A drum motor turns round two standing shafts. This one carries the gear end and passes the gearbox's reaction to an end cap. Positions count inward from the drum's end face.

- Cap: 16 mm bore, covering the shaft as far as -19; a 6 mm spring pin crosses both at -9.
- Lip seal for 17 mm, between 2.5 and 9.5.
- Two ball bearings with 17 mm bore, at 12 to 22 and 62 to 72. Their inner rings must slide on, and the shaft must stay put lengthwise.
- An aluminium planet carrier is cast round the shaft between 75 and 101.
- Two turning carriers with 17.4 mm bores, and three shims of 17 mm bore, are stacked from 105 to 134.9 and must be kept there.
- Load: 1,000 N across the shaft at -13, and 51 Nm of torque in a jam.
- Runs in oil; 20,000 a year.

The carrier needs a grip that can't slip, so the shaft is turned from C45 hexagon bar. The hexagon, 22 mm across flats, is left standing from 78 to 98. Round collars of 21 mm on both sides let the casting close over its ends and hold it lengthwise too.

The journal is ground to 16.99 mm, so inner rings slide on. A collar at 72.2 and a circlip groove at 10.9 keep the bearings between them. A second groove at 135.1 holds the stack on the inner stub.

The tip is only 15.95 mm, which leaves room for a thin fitting sleeve that keeps the seal's lip off the cross hole's edges. The seal's track is hardened and ground.

Bending is greatest at the first bearing: 1,000 N x 30 mm / 482 mm³ = 62 MPa. In torsion the cross hole is the weak section, with 51,000 Nmm over about 540 mm³, or 94 MPa. C45 bears both.

CAD program (FreeCAD, mm):

```python
"""Gear shaft."""

import math

import FreeCAD as App
import Part
from FreeCAD import Vector

SHELL_L = 340
COLLAR = 11
RECESS = 2.5
JOURNAL = 17
BEARING_W = 10
BEARING_AT = 12
BEARING_SPAN = 50
SLIP = 0.01
LEAD_L = 1.5
CLIP_GROOVE = 16.2
CLIP_T = 1
CLIP_PLAY = 0.1
COLLAR_D = 21
HEX = 22
HEX_L = 20
SHIM_T = 1
SET_AT = 9
CAP_BORE = 16
CAP_PLAY = 0.05
CLOSED_END = 19
CROSS_PIN_D = 6
SECOND_W = 12
LAST_W = 24
RUN = 0.2
GAP = 1.5
WALL = 3
CARRIER_H = 11
FIXED_T = 4
FACE = SHELL_L / 2 + COLLAR
JOURNAL_R, TIP_R = (JOURNAL - SLIP) / 2, (CAP_BORE - CAP_PLAY) / 2
BEARING_2_AT = BEARING_AT + BEARING_SPAN
GEAR_HUB = BEARING_2_AT + BEARING_W + 1
COLLAR_AT = BEARING_2_AT + BEARING_W + RUN
HEX_AT = GEAR_HUB + 2 + WALL
FIXED_AT = GEAR_HUB + 2 + FIXED_T + GAP
RING_AT = FIXED_AT + RUN
RING_3 = RING_AT - FACE
RING_2 = RING_3 + LAST_W
RING_1 = RING_2 + GAP + CARRIER_H + RUN + SECOND_W
SHIMS = [RING_2 + GAP - RUN - SHIM_T, RING_2 + GAP + CARRIER_H - SHIM_T, RING_1 + GAP + WALL]
STUB_AT, STUB_CLIP = FACE + SHIMS[0], FACE + SHIMS[-1] + SHIM_T + RUN
STUB_END = STUB_CLIP + CLIP_T + CLIP_PLAY + 2


def revolved(*corners):
    """A solid about z, from its section's corners: (r, z), or (r, z, fillet radius) for a square corner."""
    points = [Vector(c[0], 0, c[1]) for c in corners]
    edges = []
    start = points[-1]
    for i, p in enumerate(points):
        if len(corners[i]) == 3:
            size = corners[i][2]
            u = (points[i - 1] - p).normalize() * size
            v = (points[i + 1] - p).normalize() * size
            edges.append(Part.LineSegment(start, p + u).toShape())
            edges.append(Part.Arc(p + u, p + (u + v) * (1 - math.sqrt(0.5)), p + v).toShape())
            start = p + v
        else:
            edges.append(Part.LineSegment(start, p).toShape())
            start = p
    section = Part.Face(Part.Wire(edges))
    return section.revolve(Vector(0, 0, 0), Vector(0, 0, 1), 360)


def clip_groove(at):
    return [(JOURNAL_R, at), (CLIP_GROOVE / 2, at), (CLIP_GROOVE / 2, at + CLIP_T + CLIP_PLAY), (JOURNAL_R, at + CLIP_T + CLIP_PLAY)]


def shaft_end(end):
    """Corners of a fixed shaft, from its outer end to the circlip groove. The tip is thinner than the seal's track, and takes the sleeve that seal and circlip slide over."""
    return [(TIP_R - 0.5, -end), (TIP_R, 0.5 - end), (TIP_R, RECESS - LEAD_L), (JOURNAL_R, RECESS), *clip_groove(BEARING_AT - CLIP_T - CLIP_PLAY)]


hex_end = HEX_AT + HEX_L
hex_r = HEX / 2 / math.cos(math.radians(30))
hexagon = [Vector(hex_r * math.cos(math.radians(60 * i)), hex_r * math.sin(math.radians(60 * i)), -CLOSED_END) for i in range(6)]
shaft = Part.Face(Part.makePolygon(hexagon + hexagon[:1])).extrude(Vector(0, 0, CLOSED_END + STUB_END))
shaft = shaft.common(revolved(
    (0, -CLOSED_END), *shaft_end(CLOSED_END), (JOURNAL_R, COLLAR_AT), (COLLAR_D / 2, COLLAR_AT), (COLLAR_D / 2, HEX_AT, 0.4), (HEX, HEX_AT),
    (HEX, hex_end), (COLLAR_D / 2, hex_end, 0.4), (COLLAR_D / 2, STUB_AT), (JOURNAL_R, STUB_AT), *clip_groove(STUB_CLIP),
    (JOURNAL_R, STUB_END - 0.5), (JOURNAL_R - 0.5, STUB_END), (0, STUB_END)))
# for the cross pin
shaft = shaft.cut(Part.makeCylinder(CROSS_PIN_D / 2, 2 * JOURNAL, Vector(-JOURNAL, 0, -SET_AT), Vector(1, 0, 0)))

result = shaft
Part.show(result)
```
